- Spacer between a fast-moving head plate and the lower end of a needle holder, part of which hangs below the plate.
- Datum: the plate's lower left corner, seen from the front; x right, z up.
- The holder's back must stand 10 mm in front of the plate, since its upper end rests there too.
- Plate: M6 threads at (48, 34) and (68, 9); pins 4 mm across at (7, 30) and (55, 20), standing out 5 mm.
- Holder: four M5 screws at (11.5, -15), (44.5, -15), (11.5, 8) and (44.5, 8). It is slid 3 mm either way on the seat before they are tightened.
- Load: about 100 N up and down, reversing with every stroke.
- Mass counts. 100 a year.

Because the holder slides across this face, nothing may stand proud of it. The two M6 heads are therefore sunk 6.5 mm into the 10 mm thickness, half a millimetre below the surface. The holder's M5 threads go right through, which gives them twice their diameter in aluminium.

The two pins fix the seat to the plate, so the only thing left to set is the holder's slide. Their holes are 6 mm deep, from the back, and don't break the sliding face.

It is milled from 6061 plate and anodised; the load is small and the part rides on a head that reverses all the time. For the same reason the outline follows the holes. It is 60 mm wide below the plate, where only the holder's screws need it, and 76 mm wide above, to reach the M6 at x = 68. The upper right corner is cut off at 45°. It reaches from 25 mm below the plate's edge to 42 mm above.

The part in CadQuery (millimetres):

```python
"""Left holder seat."""

import cadquery as cq

HEAD_X = 27
SEAT_T = 10
HOLDER_DROP = 27
STATION_PITCH = 315
CLEAR = {3: 3.4, 4: 4.5, 5: 5.5, 6: 6.6, 8: 9, 10: 11, 12: 13.5}
COUNTERBORE = {3: 6.5, 4: 8, 5: 9.5, 6: 11, 8: 14, 10: 18, 12: 20}
FIT = 0.02

SEAT_HOLES = [(-140, 34), (-120, 9)]
SEAT_DOWELS = [(-181, 30), (-133, 20)]
HOLDER_HOLES = [(x, z) for x in (8, 41) for z in (12, 35)]
SEAT_SINK = 6.5  # the holder slides over these screws' heads

back = cq.Workplane("XZ")
front = cq.Workplane("XZ", origin=(0, -SEAT_T, 0))


def make_left_holder_seat():
    """The whole seat, in place on the plate.

    x = 0 lies 188 mm to the right of the plate's lower left corner, z = 0 on its lower edge
    and y = 0 on its front face; the seat stands out toward -y.
    """
    needle_x = -STATION_PITCH / 2 - HEAD_X
    holder_holes = [(needle_x + x, z - HOLDER_DROP) for x, z in HOLDER_HOLES]

    return (
        cq.Workplane("XZ")
        .moveTo(-188, -25)
        .lineTo(-128, -25)
        .lineTo(-128, -3)
        .tangentArcPoint((-125, 0), relative=False)
        .lineTo(-112, 0)
        .lineTo(-112, 20)
        .lineTo(-134, 42)
        .lineTo(-188, 42)
        .close()
        .extrude(SEAT_T)
        .copyWorkplane(front)
        .pushPoints(SEAT_HOLES)
        .cboreHole(CLEAR[6], COUNTERBORE[6], SEAT_SINK)
        .copyWorkplane(front)
        .pushPoints(holder_holes)
        .hole(5)
        .copyWorkplane(back)
        .pushPoints(SEAT_DOWELS)
        .circle((4 + FIT) / 2)
        .cutBlind(6)
    )


result = make_left_holder_seat()
```
